This is the housing of a 12 mm bore, 5 mm stroke air cylinder for 1.5 to 10 bar; 10,000 are needed a year. Depths run from its front face, and heights from the bore's axis.

A bearing cap, 13.56 mm across and 11.75 mm long, fills the front. A 0.8 mm spring ring, 14.25 mm across when free and 320° round, holds it at 2.4 mm against 530 N. The cap has an air way from 4.9 to 9.75 mm, which must breathe. The piston's lip, 12.3 mm free, seals at 28.1 mm and moves 5 mm forward. A 2.6 mm cushion with a 12.6 × 0.8 mm snap-in rim stands on the floor at 32 mm. The rod's end, with an M3 nut, reaches 32.3 mm, and 1 mm more on impact.

On top are an M5 fitting and two switches, in 3.7 mm round slots with 3 mm mouths. Two M3 cap screws enter from the front, 16 mm apart and 8 mm below the axis; the base is 12 mm below it.

The switch slots are wider inside than at their mouths, so I extrude the section in 6063-T6; the volume pays for the die. Sawing, drilling and boring follow, then anodising.

The slots lean outward by 17.5°, which leaves the fitting about 12 mm between their mouths, with an 8 mm flat in the middle. The mouth is 13.6 mm down to 11.9 mm, past the 2 mm vent at 6 mm, so the lip meets no hole edge while it is free. A 30° lead-in from 12.6 mm then closes it into the bore.

The ring's groove is 14.1 mm across, a ledge of 0.25 mm that bears 530 / 9.7 = 55 MPa. At the floor, a 12.6 × 0.95 mm undercut takes the cushion's rim, and a 7 mm pocket, 1.7 mm deep, leaves 1.4 mm behind the rod. The port's floor stays 1 mm above the bore, and 0.7 mm above the undercut. A 1.5 mm duct at 30.5 mm joins them, 1.65 mm behind the sealing edge.

The model, in CadQuery:

```python
"""Body."""

import math
import cadquery as cq

BORE = 12
STROKE = 5
WIDTH = 24
AXIS_HEIGHT = 12
ROOF_HEIGHT = 14  # above the axis
ROOF_FLAT = 8
ROOF_RADIUS = 25
LENGTH = 35.5
FOOT_RADIUS = 0.3
EDGE_RADIUS = 0.15
SLOT_X = 6.35
SLOT_Y = 9.2
SLOT_LEAN = 17.5
SLOT_D = 3.7
SLOT_LEDGE = 1
SLOT_MOUTH = 3
MOUNT_PITCH = 16
MOUNT_DROP = 8
MOUNT_D = 3.4
COUNTERBORE_D = 6
COUNTERBORE_DEPTH = 3.4
PORT_INSET = 6  # each from its end face
PORT_D = 5
PORT_PITCH = 0.8
PORT_THREAD = 5.7
PORT_DRILLED = 7  # with a flat floor
DUCT_D = 1.5
DUCT_OFFSET = 1  # toward the rear: 1.6 behind the sealing edge, which is more than the rear buffer gives
VENT_D = 2
MOUTH_D = 13.6
MOUTH_LEAD = 0.2
LEAD_ANGLE = 30
BORE_LEAD = 0.3
REAR_WALL = 3.5
NUT_POCKET_D = 7
NUT_POCKET_DEPTH = 1.7  # leaves 1.4 behind the rod's end
RING_DEPTH = 1.6
RING_GROOVE_D = 14.1
GROOVE_WIDTH = 0.95  # of the ring's groove and of the undercut
UNDERCUT_D = 12.6  # at the floor: the boring head runs out in it, and the rear buffer snaps into it
CAP_END_PLAY = 0.15  # lets the ring spring home
WASHER_THICK = 0.8
MAGNET_LENGTH = 3
MAGNET_PLAY = 0.15  # in bore and length, so that the nut never loads it
FLANGE = 0.8
SEAL_SEAT_LENGTH = 2.6
COLLAR = 2
GUIDE_LENGTH = 5
BUFFER_HEIGHT = 2.5
REAR_BUFFER_HEIGHT = 2.6
HUB_LENGTH = MAGNET_LENGTH + MAGNET_PLAY
GUIDE_LAND = (GUIDE_LENGTH - MAGNET_LENGTH) / 2
PISTON_LENGTH = HUB_LENGTH + GUIDE_LAND + FLANGE + SEAL_SEAT_LENGTH
DISC_LENGTH = COLLAR + FLANGE + GUIDE_LAND
FLOOR_DEPTH = LENGTH - REAR_WALL
PORT_DEPTH = LENGTH - PORT_INSET
DUCT_DEPTH = PORT_DEPTH + DUCT_OFFSET
NUT_DEPTH = FLOOR_DEPTH - REAR_BUFFER_HEIGHT
WASHER_DEPTH = NUT_DEPTH - WASHER_THICK
PISTON_DEPTH = WASHER_DEPTH - PISTON_LENGTH
SHOULDER_DEPTH = PISTON_DEPTH - DISC_LENGTH
BUFFER_DEPTH = SHOULDER_DEPTH + COLLAR
CAP_LENGTH = BUFFER_DEPTH - BUFFER_HEIGHT - STROKE
STEP_DEPTH = CAP_LENGTH + CAP_END_PLAY
PORT_CORE_D = PORT_D - PORT_PITCH
MOUNT_HOLES = [(side * MOUNT_PITCH / 2, -MOUNT_DROP) for side in (-1, 1)]


def round_piece(*corners):
    """A round piece, from the corners of its half section given as (diameter, z)."""
    return (
        cq.Workplane("XZ")
        .polyline([(d / 2, z) for d, z in corners])
        .close()
        .revolve(360, (0, 0), (0, 1))
    )


def lead_length(step):
    """How long a lead-in is that narrows by step a side."""
    return step / math.tan(math.radians(LEAD_ANGLE))


def sensor_slot():
    """One sensor slot, upright: a round bottom, two ledges and a narrower mouth."""
    r, mouth = SLOT_D / 2, SLOT_MOUTH / 2
    return (
        cq.Workplane("XY")
        .moveTo(-r, 0)
        .threePointArc((0, -r), (r, 0))
        .lineTo(r, SLOT_LEDGE)
        .lineTo(mouth, SLOT_LEDGE)
        .lineTo(mouth, ROOF_HEIGHT)
        .lineTo(-mouth, ROOF_HEIGHT)
        .lineTo(-mouth, SLOT_LEDGE)
        .lineTo(-r, SLOT_LEDGE)
        .close()
        .extrude(-LENGTH)
        .edges("|Z")
        .filter(lambda e: abs(e.Center().y - SLOT_LEDGE) < 0.01)
        .fillet(EDGE_RADIUS)
    )


def body_block():
    """The extruded block, with an arched roof and two leaning sensor slots."""
    arch_centre = ROOF_HEIGHT - math.sqrt(ROOF_RADIUS**2 - (ROOF_FLAT / 2) ** 2)
    arch = cq.Workplane("XY").moveTo(0, arch_centre).circle(ROOF_RADIUS).extrude(-LENGTH)
    block = (
        cq.Workplane("XY")
        .box(WIDTH, AXIS_HEIGHT + ROOF_HEIGHT, LENGTH, centered=(True, False, False))
        .translate((0, -AXIS_HEIGHT, -LENGTH))
        .intersect(arch)
    )
    slot = sensor_slot()
    for side in (-1, 1):
        block = block.cut(
            slot.rotate((0, 0, 0), (0, 0, 1), -side * SLOT_LEAN).translate((side * SLOT_X, SLOT_Y, 0))
        )
    return (
        block.edges("|Z")
        .filter(lambda e: SLOT_Y + SLOT_D / 2 < e.Center().y < ROOF_HEIGHT - 0.1)
        .fillet(EDGE_RADIUS)  # where the arch meets sides and slots
        .edges("|Z")
        .edges("<Y")
        .fillet(FOOT_RADIUS)
    )


groove_end = RING_DEPTH + GROOVE_WIDTH
bore_end = FLOOR_DEPTH - GROOVE_WIDTH
pocket_floor = FLOOR_DEPTH + NUT_POCKET_DEPTH
bore = round_piece(
    (0, 0), (MOUTH_D + 2 * MOUTH_LEAD, 0), (MOUTH_D, -lead_length(MOUTH_LEAD)),
    (MOUTH_D, -RING_DEPTH), (RING_GROOVE_D, -RING_DEPTH), (RING_GROOVE_D, -groove_end), (MOUTH_D, -groove_end),
    (MOUTH_D, -STEP_DEPTH), (BORE + 2 * BORE_LEAD, -STEP_DEPTH), (BORE, -STEP_DEPTH - lead_length(BORE_LEAD)),
    (BORE, -bore_end), (UNDERCUT_D, -bore_end), (UNDERCUT_D, -FLOOR_DEPTH),
    (NUT_POCKET_D, -FLOOR_DEPTH), (NUT_POCKET_D, -pocket_floor), (0, -pocket_floor))

# the rib's top face, with local x along the body's axis
rib = cq.Workplane("ZX", origin=(0, ROOF_HEIGHT, 0))

body = (
    body_block()
    .cut(bore)
    .copyWorkplane(cq.Workplane("XY"))
    .pushPoints(MOUNT_HOLES)
    .cboreHole(MOUNT_D, COUNTERBORE_D, COUNTERBORE_DEPTH, LENGTH)
    .copyWorkplane(rib)
    .pushPoints([(-PORT_DEPTH, 0)])
    .cboreHole(PORT_CORE_D, PORT_D, PORT_THREAD, PORT_DRILLED)
    .pushPoints([(-DUCT_DEPTH, 0)])
    .hole(DUCT_D, ROOF_HEIGHT)
    .pushPoints([(-PORT_INSET, 0)])
    .hole(VENT_D, ROOF_HEIGHT)
)

result = body
```
